Once a stator slot is wound, something must close its mouth, hold the wires back from the rotor and insulate them from the tooth tips, at 119 °C at standstill and about 140 °C at full speed. From the motor's axis, the bore is at 17 mm and the mouth, 1.8 mm wide, opens into the slot at 17.9 mm; there the slot is 3.3 mm wide, its flanks lean outward 10° each way and already carry 0.25 mm insulating film, which stands 2.5 mm out of each end of the 90 mm stack. Wire carrying the 325 V link's voltage fills the rest, and 18,000 closures are used a year.

A flat strip would close the mouth but leave a path for the voltage round each edge. This wedge is a U of 0.25 mm PEN film, die-cut and bent hot, with its crown toward the bore.

Its legs lie inside the slot's film and lap it by 2.5 mm on each flank. At the mouth, any path from wire to iron must run along that lap.

The crown has a radius of 1.58 mm and bulges about 0.3 mm into the mouth, which centres it there. It still stays 0.6 mm back from the bore, clear of the rotor.

At 95 mm it is as long as the film it overlaps, so the insulation also continues past the ends of the stack. PET suits about 130 °C, which covers standstill but falls some 10 °C short at full load and full speed. The wedge is therefore of PEN, which is class F, for 155 °C, and leaves about 15 °C in hand; it costs more than PET and needs a hotter bend. The slot's own film is a separate piece, in PET, and falls short by the same 10 °C. I ask its designer to change it to PEN too, at the same 0.25 mm, so that the wedge still fits inside it.

CAD program (OpenSCAD, mm):

```openscad
// Slot wedge, of PEN film. Closes the slot at +x, and laps the liner; z = 0 is the middle of the stack.

$fn = 96;
eps = 0.01;

SHEET = 0.5;
SHEETS = 180;
STACK = SHEET * SHEETS;
SLOTS = 18;
SLOT_PITCH = 360 / SLOTS;
TOOTH_W = 3;
FILM = 0.25;  // thickness of the slot's film (the liner) and of the wedge
CUFF = 2.5;  // how far both stand out of the stack
WEDGE_CENTRE = 19.2;  // the wedge is a U under the tooth tips, whose legs lie inside the liner's
WEDGE_LAP = 2.5;
WEDGE_R = WEDGE_CENTRE * sin(SLOT_PITCH / 2) - TOOTH_W / 2 - FILM;

function polar(r, angle) = [r * cos(angle), r * sin(angle)];

// The U from the end of its leg at +y to that at -y, so far inside its outer face.
function wedge_line(inset) =
    let (
        r = WEDGE_R - inset,
        root = 90 + SLOT_PITCH / 2,
        steps = $fn / 2,
        centre = [WEDGE_CENTRE, 0]
    )
    [
        centre + polar(r, root) + polar(WEDGE_LAP, SLOT_PITCH / 2),
        for (i = [0:steps]) centre + polar(r, root + (360 - 2 * root) * i / steps),
        centre + polar(r, -root) + polar(WEDGE_LAP, -SLOT_PITCH / 2)
    ];

function reversed(points) = [for (i = [len(points) - 1:-1:0]) points[i]];

module wedge() {
    linear_extrude(height = STACK + 2 * CUFF, center = true)
        polygon(concat(wedge_line(0), reversed(wedge_line(FILM))));
}

wedge();
```
